Each arm of a toy quadcopter needs a piece that holds its motor and rotor bearings at the right distance for their gears: 400,000 a year.

Datum: the rotor axis, z = 0 at the body's seam, x outward. The motor is 8 mm across and 16 long, at x -11.55, front face at z -1.9, shaft down, with two 0.8 mm leads on top that must come down beside it. Two bronze bushes, 4 mm outside, 2.5 long, start at z -1.75 and 9.45. The rotor's gear turns below, 20.2 mm across with its top at z -3.2 and a 4.4 mm hub up to z -1.9; the motor's pinion, 4.1 mm across, reaches up to z -2.2. Motor and bushes must hold without glue.

The lower shell has 3 mm posts at (-11, ±6.6), and ledges at z -2.7, 1 mm wide, that run from (-7.8, ±7.7) to its side walls. At x -22 two bosses meet the piece at z -1.5 and -0.3, round a 1.7 mm screw. The upper shell's roof over the rotor is at z 10.1, with a 5.8 mm hole. From z 1 to 10 the motor's housing leaves 5.5 mm radius about x -12, but only 5.1 mm where the upper shell's own posts stand above the lower ones. Between this housing and the rotor the ceiling is at z 9.4, but only over a passage 2.2 mm wide about y 0; beside it the ceiling is at z 4.9.

Lift is 0.45 N upward; torque 5 mN m, 12 at starting.

The gears only run well if 11.55 mm stays 11.55 mm, so motor and bushes sit in one moulding. The motor's seat and the upper bush's are cored from above and the lower bush's from below, so the mould's halves must line up closely. PA6 is tough enough for thin walls that must stretch round pressed parts. It does swell a little in damp air.

Each seat touches its part on four flat lands. The land toward the other seat lies at true size. The other three stand 0.1 mm proud and press the part against it, so the press fit does not shift the centres. Between the lands, the wall round the motor is 0.9 mm at the foot and 0.7 mm at the top.

Two slotted forks drop over the posts and rest on the ledges, and a 1.2 mm lug is caught between the bosses at x -22. The drive is therefore located before the upper shell comes on. Ribs on either side of the bearing tube reach z 10.1 and pass the lift to the roof. Two more ribs on the motor's seat grip the pair of leads while the body is closed.

The part in build123d (millimetres):

```python
"""Carrier. Holds the motor and both bushes at the gears' centre distance; the origin is on the rotor axis."""

import math
from build123d import *

ARM = 110  # centre to rotor axis
WALL = 1.1
DRAFT = 1
FIT = 0.1  # play of a located moulding, a side
LEAD_IN = 0.35
MODULE, PINION_TEETH, GEAR_TEETH = 0.3, 11, 66
CENTRES = MODULE * (PINION_TEETH + GEAR_TEETH) / 2
GEAR_Z = -5
GEAR_HUB_H = 3.1
CRUSH = 0.2
MOTOR_D = 8
MOTOR_Z = -1.9
MOTOR_LEAD_D = 0.8
BUSH_BORE, BUSH_D, BUSH_L = 2, 4, 2.5
END_PLAY = 0.15  # at each bush
RING_Z = 12.1
BUSH_Z = (GEAR_Z + GEAR_HUB_H + END_PLAY, RING_Z - END_PLAY - BUSH_L)
CARRIER_Z, CARRIER_FLOOR, CARRIER_WALL, SEAT_TOP, WEB_TOP, TUBE_D, TUBE_TOP, LUG_H, LUG_W = -1.5, 0.8, 0.95, 7.5, 9.4, 5.8, 11.5, 1.2, 4.6
SEAT_D, FORK_Z = MOTOR_D + 2 * CARRIER_WALL, MOTOR_Z - CARRIER_FLOOR
FORK = [(96.2, 3), (96.2, 7.2), (98, 7.2), (100, 8.4), (102.8, 8.9), (102.8, 7.3), (101.6, 3)]  # either side, round a post of the lower shell
CHANNEL_ANGLE, CHANNEL_RIB = 150, 0.85  # the motor's leads run up the seat between two ribs, where the motor's housing has room and the lug's rib is out of the way
TURRET = [(5.7, 3), (5.3, 9.6), (4.1, 11.2)]
SHELL_SCREW = (1.7, 6)
CLEAR = 0.2
NECK_SCREW_X = 88
POD_POST = (99, 6.6)
POD_POST_D = 3
UNDER = (Align.CENTER, Align.CENTER, Align.MAX)


def level(z):
    return Plane.XY.offset(z)


def pin(d, root, tip, draft=DRAFT):
    """A boss or core pin on z, d across at its root and narrowing toward its tip."""
    way, length = math.copysign(1, tip - root), abs(tip - root)
    return Solid.make_cone(d / 2, d / 2 - length * math.tan(math.radians(draft)), length, Plane((0, 0, root), z_dir=(0, 0, way)))


def rib(length, width, root, tip, draft=0.5):
    """A drafted block on z, length along x at its root."""
    lean = 2 * abs(tip - root) * math.tan(math.radians(draft))
    return Solid.make_loft([Wire.make_rect(length, width, level(root)), Wire.make_rect(length - lean, width - lean, level(tip))], ruled=True)


def plate(points, root, tip, draft=DRAFT):
    """A drafted slab on z with that outline at its root."""
    with BuildPart() as slab:
        with BuildSketch(level(root)):
            Polygon(*points, align=None)
        extrude(amount=abs(tip - root), dir=(0, 0, tip - root), taper=draft)
    return slab.part


def ribbed_bore(d, floor, mouth, crush=CRUSH, datum=0):
    """A drafted bore with four flat lands, which a round part of that size crushes; they lead in at the mouth.
    With datum 1 or -1 the land on +x or -x lies at size, and the other three press the part against it."""
    across, lead_in, relief = d - crush, mouth - math.copysign(0.5, mouth - floor), datum * crush / 2
    along = across + abs(relief)
    with BuildPart() as bore:
        add(pin(d + FIT, floor, mouth, -0.6))
        with Locations((relief / 2, 0)):
            add(rib(along, across, lead_in, floor, 0) + rib(along, across, lead_in, mouth, -28), mode=Mode.INTERSECT)
    return bore.part


def carrier_bores():
    """Motor seat and bush seats: (above, below) the parting of their core pins.
    The lands on the web's side set the gears' centres, so they lie at size and the seats give way from the web."""
    shoulder, way = BUSH_Z[0] + BUSH_L, BUSH_BORE + 0.9
    upper = pin(way, shoulder, BUSH_Z[1], -0.8) + ribbed_bore(BUSH_D, BUSH_Z[1], TUBE_TOP, datum=-1)
    return [Pos(-CENTRES, 0) * ribbed_bore(MOTOR_D, MOTOR_Z, SEAT_TOP, datum=1), upper], [ribbed_bore(BUSH_D, shoulder, CARRIER_Z, datum=-1)]


lug = NECK_SCREW_X - ARM
with BuildPart() as forks:
    add(plate([(x - ARM, y) for x, y in FORK], CARRIER_Z, FORK_Z))
    with BuildSketch(level(CARRIER_Z)):
        with Locations((POD_POST[0] - ARM, POD_POST[1] + 2)):
            SlotCenterToCenter(4, POD_POST_D + 2 * FIT, rotation=90)
    extrude(amount=FORK_Z - CARRIER_Z, taper=-2, mode=Mode.SUBTRACT)
    mirror(about=Plane.XZ)
with BuildPart() as carrier:
    add(pin(TUBE_D, CARRIER_Z, TUBE_TOP, 0.6))
    chamfer(carrier.edges().sort_by(Axis.Z)[-1], LEAD_IN)
    with Locations((-CENTRES, 0)):
        add([pin(SEAT_D, CARRIER_Z, SEAT_TOP, 0.6), pin(SEAT_D, CARRIER_Z, FORK_Z)])
    add(forks.part)
    beside = MOTOR_LEAD_D - FIT + CHANNEL_RIB / 2  # the pair is a push fit between the ribs
    with Locations([Pos(-CENTRES, 0) * Rot(0, 0, CHANNEL_ANGLE) * Pos(SEAT_D / 2 + 0.1, y) for y in (-beside, beside)]):
        add(rib(1.2, CHANNEL_RIB, CARRIER_Z, SEAT_TOP, 0.6))
    with Locations((-4.5, 0)):  # web, and the ribs that pass the lift to the upper shell's roof
        add(rib(5.4, 1, CARRIER_Z, WEB_TOP, 0.6))
    add(rib(1, 7.5, CARRIER_Z, TURRET[-1][1] - WALL, 0.6))
    with BuildSketch(level(CARRIER_Z)):
        with Locations(((lug - CENTRES) / 2, 0)):
            SlotCenterToCenter(-CENTRES - lug, LUG_W)
    extrude(amount=LUG_H, taper=DRAFT)
    with Locations((lug + 4.3, 0)):
        add(rib(4, 0.9, CARRIER_Z, CARRIER_Z + 3, 0.6))
    add([bore for half in carrier_bores() for bore in half], mode=Mode.SUBTRACT)
    with Locations((lug, 0)):
        Cylinder((SHELL_SCREW[0] + CLEAR) / 2, 10, mode=Mode.SUBTRACT)
    with Locations((-CENTRES, 0, MOTOR_Z)):
        Cylinder(2.5, 2 * CARRIER_FLOOR, align=UNDER, mode=Mode.SUBTRACT)

result = carrier.part
```
